Users note where a microscope's stage stands, to find a spot on a slide again. The moving plate has a 1 mm scale along its right edge; this fixed part beside it must let them read 0.1 mm.

Measure from the optical axis, and up from the fixed plate's underside. The moving plate's edge is 70 mm to the right, its scale 17 mm up and its underside 1 mm up. The fixed plate, 6 mm thick, carries this part, and its underside ends 42.9 mm to the right.

Four neighbours limit the room. The moving plate's straight edge can start as far back as 35 mm in front of the axis. A block under that plate comes forward to 7 mm in front of it. The condenser's ring, 28.5 mm in radius, rises to 1.2 mm below the fixed plate. The steel slide holder can pass over this part, 0.2 mm above the scale, and so can the right end of the slide in it, on the scale's own level.

A resting hand may press with 20 N. The stage is wiped with 70% ethanol. Yearly quantity: 3,000.

The lines must lie level with the scale, yet the only fixed support is under the stage. An L does this: a foot passes below the moving plate, and an upright rises beside it. It is sawn from aluminium angle, drilled, anodised black and engraved last, so that the lines are bright.

Eleven lines 0.9 mm apart divide 9 mm into ten, so the line that meets a millimetre line gives the tenths. The upright's top is flush with the scale and 0.3 mm from its edge, which keeps the reading free of parallax. It also lets the slide holder and the slide's end pass; the upright may be a hair lower than the scale but never higher, or the glass catches on it. The holder can hide the lines for spots within 18 mm of the slide's left end; a 22 mm cover glass in the middle of a 76 mm slide starts (76 - 22) / 2 = 27 mm from that end. A 50 mm one starts (76 - 50) / 2 = 13 mm from it, and a smear can too: there the lines fail the user, who must turn the slide end for end and note that with the reading. The spot then lies at least 76 - 18 = 58 mm from the left end, where the lines are clear.

The part is 12 mm long: 9 mm of lines and 1.5 mm at each end. It stands 9 to 21 mm in front of the axis, 2 mm clear of the moving block.

The foot is 46 mm long and 4 mm thick. A hand on the upright bends it most at the outer screw, whose countersink is 6.8 mm wide: by less than 20 x 32.3 / ((12 - 6.8) x 4² / 6) = 47 MPa, which the aluminium bears easily. Two countersunk M3 screws along the foot stop it from turning. Its inner end stays 1.2 mm from the condenser's ring.

The part in OpenSCAD (millimetres):

```openscad
// Vernier.

$fn = 96;
eps = 0.01;

STAGE_Z = 164.5;  // underside of the fixed plate
STAGE_TOP = 181.5;
STAGE_Y = 70;
Y_RACK_Z = STAGE_Z - 4;
VERNIER_X = [-21, -9];
VERNIER_Y = -STAGE_Y - 4.3;
VERNIER_FOOT = 46;
VERNIER_SECTION = [
    [VERNIER_Y, Y_RACK_Z],
    [VERNIER_Y, STAGE_TOP],
    [VERNIER_Y + 4, STAGE_TOP],
    [VERNIER_Y + 4, STAGE_Z],
    [VERNIER_Y + VERNIER_FOOT, STAGE_Z],
    [VERNIER_Y + VERNIER_FOOT, Y_RACK_Z]
];
VERNIER_HOLES = [for (y = [-32.5, -40]) [(VERNIER_X[0] + VERNIER_X[1]) / 2, y, Y_RACK_Z]];
VERNIER_TICKS = [for (k = [0:10]) VERNIER_X[0] + 1.5 + 0.9 * k];

// A clearance hole upwards from the origin, with a 90 degree countersink of diameter sink.
module sunk_hole(d, sink, depth) {
    translate([0, 0, -eps])
        cylinder(d = d, h = depth + 2 * eps);
    translate([0, 0, -eps])
        cylinder(d1 = sink + 2 * eps, d2 = d, h = (sink - d) / 2 + eps);
}

// An engraved V line along -y, on a face that looks up.
module tick(length, depth = 0.15) {
    translate([0, eps, 0])
        rotate([90, 0, 0])
            linear_extrude(length + eps)
                polygon([[0, -depth], [2 * depth, depth], [-2 * depth, depth]]);
}

difference() {
    translate([VERNIER_X[0], 0, 0])
        rotate([90, 0, 90])
            linear_extrude(VERNIER_X[1] - VERNIER_X[0])
                polygon(VERNIER_SECTION);

    // M3, countersunk for ISO 10642
    for (at = VERNIER_HOLES)
        translate(at)
            sunk_hole(d = 3.4, sink = 6.8, depth = 4);

    for (x = VERNIER_TICKS)
        translate([x, -STAGE_Y - 0.3, STAGE_TOP])
            tick(3);
}
```
